This link keeps a robot's elbow plate level while the lower arm swings. It joins a lug on the turret to a lug on the plate.

- Pivots 1220 mm apart. Each lug is 66 mm wide and reaches 64 mm round its pivot; sideways sizes are from the lug's middle.
- Each pivot pin is 60 mm where the link holds it, on both sides of the lug, from 65 mm inward to 63 mm outward. Its outer flange is 118 mm across, with ten M10 screws on 94 mm.
- The arm swings from 45° back to 100° forward. In an overrun, round hubs of up to 250 mm radius come from the arm's side and pass the pivots' line by up to 100 mm near mid-length; they cross it over the middle 450 mm. The plate between each lug and its hub, no wider than the lug, also passes the line, by up to 90 mm at 420 mm from the pivot.
- Pull of 50 kN at rest; peaks of 105 kN either way.
- It carries a 36 mm cable conduit on its outer face, in two clamps, each 356 mm from its nearer pivot. Each clamp has three M8 screws, 96, 152 and 198 mm off the pivots' line.
- Its weight loads the arm. Dusty hall; 300 a year.

A straight bar would hit the hubs, so the link bows away from the arm. At mid-length its belly lies about 108 mm off the pivots' line and its back 224 mm.

That offset turns the pull into bending. I therefore make it a hollow box, 112 mm wide, sand cast in A356 and heat-treated to T6. At mid-length 50 kN acts about 163 mm off the section's centre and gives roughly 50 MPa; the 105 kN peak gives about 105. The belly's wall is about 22 mm there, against 14 at the back.

Each end forks round its lug with a 74 mm slot, 4 mm free on each side. The cheeks are 28 and 26 mm thick and bored 60 mm in line. The pins' M10 threads go right through the outer cheek. Two 58 mm holes near each end, one through each side wall, support the core and let the sand out. Ribs inside thicken the wall under the conduit clamps' threads.

The model, in FreeCAD:

```python
"""Rear link. X runs from the turret's pivot to the plate's, Y away from the arm and Z outward; the lugs' middle is at z = 225."""

import FreeCAD as App
import Part
from FreeCAD import Vector
from math import asin, atan2, copysign, cos, hypot, pi, radians, sin, tan

LOWER_ARM = 1220
DRAFT, LEAD_IN = 1.5, 1
PITCH = {8: 1.25, 10: 1.5}
HUB = "hub"


def polar(radius, angle):
    return radius * cos(radians(angle)), radius * sin(radians(angle))


def ring(circle, count, start=0):
    return [polar(circle / 2, start + 360 * k / count) for k in range(count)]


def box_corners(x0, y0, x1, y1, radius):
    return [(x0, y0, radius), (x1, y0, radius), (x1, y1, radius), (x0, y1, radius)]


PIN_SHOULDER_D, PIN_CIRCLE, PIN_SCREWS, PIN_SCREW = 60, 94, 10, 10
LINK_BACK, LINK_BELLY, LINK_KNEE = 224, 86, 343
LINK_WAIST, WAIST_WALL = 110, 22  # at mid-length the belly rises to about this, and so clears the hubs in an overrun; the wall is the belly's there
REAR_LINK_SIDE = [(0, 0, 64, HUB), (LINK_KNEE, LINK_BELLY, 700), (LOWER_ARM / 2, LINK_WAIST, 600), (LOWER_ARM - LINK_KNEE, LINK_BELLY, 700), (LOWER_ARM, 0, 64, HUB), (LOWER_ARM - 68, LINK_BACK, 30), (68, LINK_BACK, 30)]
REAR_LINK_PAD = [(0, 0, 63, HUB), (335, 84, 14), (335, 204, 14), (170, 204, 170)]
REAR_LINK_SLOT = [(-90, -90, 5), (420, -90, 5), (420, LINK_BELLY + 8, 5), (300, LINK_BELLY - 4, 200), (50, LINK_BELLY - 4, 30), (10, 190, 5), (-90, 190, 5)]
LINK_INNER, LINK_FACE, LINK_EAR, LINK_SLOT = 160, 272, 288, (188, 262)
LINK_CORE_HOLES, LINK_CORE_D = [(275, 156), (LOWER_ARM - 275, 156)], 58
CLAMP_SPAN = 56
CLAMP_TAIL = 74
LINK_CLAMPS = [(356, 124, -90), (LOWER_ARM - 356, 124, -90)]


def outline(nodes, z, inset=0):
    """A wire at z inside nodes, counter-clockwise: (x, y, r) is a corner rounded by r, (x, y, r, HUB) a circle that the outline wraps (or keeps out of, if r < 0)."""
    def headings(circles):
        return [atan2(b[1] - a[1], b[0] - a[0]) - asin((b[2] - a[2]) / hypot(b[0] - a[0], b[1] - a[1])) for a, b in zip(circles, circles[1:] + circles[:1])]

    ways, arcs = headings([(x, y, r if hub else 0) for x, y, r, *hub in nodes]), []
    for (x, y, r, *hub), before, after in zip(nodes, ways[-1:] + ways, ways):
        turn = (after - before) % copysign(2 * pi, r) if hub else (after - before + pi) % (2 * pi) - pi
        if not hub:
            r = copysign(r, turn)
            x, y = x - r * sin(before + turn / 2) / cos(turn / 2), y + r * cos(before + turn / 2) / cos(turn / 2)
        arcs.append([Vector(x + (r - inset) * sin(a), y - (r - inset) * cos(a), z) for a in (before, before + turn / 2, after)])
    edges = []
    for a, b in zip(arcs, arcs[1:] + arcs[:1]):
        edges += [Part.Arc(*a).toShape(), Part.LineSegment(a[2], b[0]).toShape()]
    return Part.Wire(edges)


def slab(nodes, z0, z1, parting=None, edge=0, inset=0, draft=DRAFT):
    """An outline from z0 to z1, drafted away from the parting if there is one. edge rounds both rims."""
    if parting is None:
        body = Part.Face(outline(nodes, z0, inset)).extrude(Vector(0, 0, z1 - z0))
    else:
        body = None
        for z in (z0, z1):
            if z != parting:
                rim = outline(nodes, z, inset + abs(z - parting) * tan(radians(draft)))
                half = Part.makeLoft([outline(nodes, parting, inset), rim], True, True)
                body = body.fuse(half).removeSplitter() if body else half
    if edge:
        for z in (z0, z1):
            body = body.makeFillet(edge, [e for e in body.Edges if abs(e.CenterOfMass.z - z) < 1e-3])
    return body


def drill(points, top, d, depth):
    """Cylinders that go down from top at the points."""
    return [Part.makeCylinder(d / 2, depth, Vector(x, y, top - depth)) for x, y in points]


def mirrored(nodes, about):
    return [(2 * about - x, *rest) for x, *rest in reversed(nodes)]


LINK_PARTING = (LINK_INNER + LINK_FACE) / 2
LINK_ROOM_END = [(78, LINK_BACK - 14, 14), (44, 154, 14), (64, LINK_BELLY + 10, 14), (240, LINK_BELLY + 10, 200)]
LINK_ROOM = [*LINK_ROOM_END, (LOWER_ARM / 2, LINK_WAIST + WAIST_WALL, 600), *mirrored(LINK_ROOM_END, LOWER_ARM / 2)]


def rear_link_casting():
    link = slab(REAR_LINK_SIDE, LINK_INNER, LINK_FACE, LINK_PARTING, 9)
    for pad, slot in ((REAR_LINK_PAD, REAR_LINK_SLOT), (mirrored(REAR_LINK_PAD, LOWER_ARM / 2), mirrored(REAR_LINK_SLOT, LOWER_ARM / 2))):
        link = link.fuse(slab(pad, LINK_SLOT[1] - 4, LINK_EAR, LINK_SLOT[1] - 4, inset=0.5, draft=3)).removeSplitter()
        link = link.cut(slab(slot, *LINK_SLOT))
    link = link.cut(slab(LINK_ROOM, LINK_INNER + 12, LINK_FACE - 16, edge=8))
    for x, _, _ in LINK_CLAMPS:  # ribs under the clamps' screws
        link = link.fuse(slab(box_corners(x - 14, LINK_BELLY + 8, x + 14, LINK_BACK - 8, 4), LINK_FACE - 28, LINK_FACE - 10))
    link = link.removeSplitter()
    return link.cut(drill(LINK_CORE_HOLES, LINK_EAR + 1, LINK_CORE_D, LINK_EAR - LINK_INNER + 2))


def along(x, y, angle, distances):
    return [(x + dx, y + dy) for dx, dy in (polar(distance, angle) for distance in distances)]


CLAMP_SCREWS = (-CLAMP_TAIL, -CLAMP_SPAN / 2, CLAMP_SPAN / 2)
LINK_EYES = (0, LOWER_ARM)
LINK_PIN_SCREWS = [(eye + x, y) for eye in LINK_EYES for x, y in ring(PIN_CIRCLE, PIN_SCREWS, 180 / PIN_SCREWS)]
LINK_CLAMP_SCREWS = [point for clamp in LINK_CLAMPS for point in along(*clamp, CLAMP_SCREWS)]
LINK_TOOLING = [point for clamp in LINK_CLAMPS for point in along(*clamp, (-52, -10, 10))]  # holes that screw a casting to the machine's table


def make_rear_link():
    link = rear_link_casting()
    for x in LINK_EYES:
        seat = Part.makeCylinder(PIN_SHOULDER_D / 2, LINK_EAR - LINK_INNER - LEAD_IN, Vector(x, 0, LINK_INNER))
        mouth = Part.makeCone(PIN_SHOULDER_D / 2, PIN_SHOULDER_D / 2 + LEAD_IN, LEAD_IN, Vector(x, 0, LINK_EAR - LEAD_IN))
        link = link.cut(seat.fuse(mouth))
    link = link.cut(drill(LINK_PIN_SCREWS, LINK_EAR, PIN_SCREW, LINK_EAR - LINK_SLOT[1]))
    link = link.cut(drill(LINK_CLAMP_SCREWS, LINK_FACE, round(8 - PITCH[8], 1), 17 + 3 * PITCH[8]))
    link = link.cut(drill(LINK_CLAMP_SCREWS, LINK_FACE, 8, 17))
    link = link.cut(drill(LINK_TOOLING, LINK_FACE, 7, LINK_FACE - LINK_INNER))
    return link.removeSplitter()


result = make_rear_link()
Part.show(result)
```
